A fibre tray hangs on a threaded M6 or 1/4 inch stud, and its thin cover is clamped by a hand nut. This part carries the clamping load from cover to floor and keeps the thread off bare fibres.

Taking the stud's axis and the top of the floor as datum:
- the floor has a 6.6 mm hole round the stud;
- the cover must be supported 5.35 mm above the floor;
- across the tray, a second hole that must stay open begins 5.8 mm from the axis, and a splice holder 5.9 mm the other way;
- along it, 30 mm each way is free.

The nut presses with 800 N, at -40 to +65 °C. The part must stay in place when the tray is off its stud, and may be placed up to 0.2 mm off. No 0.25 mm fibre may catch on it or get under it. 30,000 a year.

With 5.8 and 5.9 mm free beside the stud, I make the block 11 mm wide. Length is free, so 35 mm leaves a 12 mm stretch at each end for sticking it down with 0.2 mm film tape, thinner than a fibre.

The load must not pass through the tape. The middle 11 mm of the underside therefore stands 0.2 mm lower and rests on the floor. Less the bore and the cored pockets, that land is about 64 mm², so 800 N gives some 12 MPa; creep is to be tested.

It is injection moulded. Four pockets from below keep the walls even, with a 2 mm rim and roof and a 1.2 mm rib between them. Outside, pockets and bore have one degree of draft. The bore is 7 mm at the top and widens downward, so it stays clear of the floor's hole if the block is 0.2 mm off. The top edges are rounded by 0.8 mm.

The model, in CadQuery:

```python
"""Spacer block. The origin is on the stud's axis, level with the top of the tape pads, 0.2 above the floor."""

import cadquery as cq

HEIGHT = 6.35
SHEET = 1
DRAFT = 1  # degrees, on the outside, pockets and bore
BLOCK_LENGTH, BLOCK_WIDTH, BLOCK_CORNER, BLOCK_EDGE = 35, 11, 2.5, 0.8
BLOCK_WALL, BLOCK_RIB, POCKET_CORNER = 2, 1.2, 0.6  # cored from below
BORE = 7  # stays clear of the floor's hole if the block is stuck 0.2 off
BOSS = BORE + 2.2
FOOT = 11  # length of the land that stands on the floor between the pads, and takes the nut's load
TAPE = 0.2
BLOCK_HEIGHT = HEIGHT - SHEET - TAPE  # from the pads to the cover

depth = BLOCK_HEIGHT - BLOCK_WALL
outline = cq.Sketch().rect(BLOCK_LENGTH, BLOCK_WIDTH).vertices().fillet(BLOCK_CORNER).reset()
block = (
    cq.Workplane("XY")
    .placeSketch(outline)
    .extrude(BLOCK_HEIGHT, taper=DRAFT)
    .faces(">Z")
    .edges()
    .fillet(BLOCK_EDGE)
)

# four, between the boss and a lengthwise rib
pocket_outlines = (
    cq.Sketch()
    .rect(BLOCK_LENGTH - 2 * BLOCK_WALL, BLOCK_WIDTH - 2 * BLOCK_WALL)
    .rect(BLOCK_LENGTH, BLOCK_RIB, mode="s")
    .circle(BOSS / 2, mode="s")
)
pockets = (
    cq.Workplane("XY")
    .placeSketch(pocket_outlines)
    .extrude(depth, taper=DRAFT)
    .edges("not <Z")
    .fillet(POCKET_CORNER)
)
block = block.cut(pockets)

# the foot
underside = block.faces("<Z").val()
foot = cq.Workplane(obj=cq.Solid.extrudeLinear(underside, cq.Vector(0, 0, -TAPE))).intersect(
    cq.Workplane("XY").box(FOOT, 2 * BLOCK_WIDTH, BLOCK_HEIGHT)
)

# the bore widens toward the floor
bore = (
    cq.Workplane("YX", origin=(0, 0, BLOCK_HEIGHT))
    .circle(BORE / 2)
    .extrude(BLOCK_HEIGHT + TAPE, taper=-DRAFT)
)

result = block.union(foot).cut(bore)
```
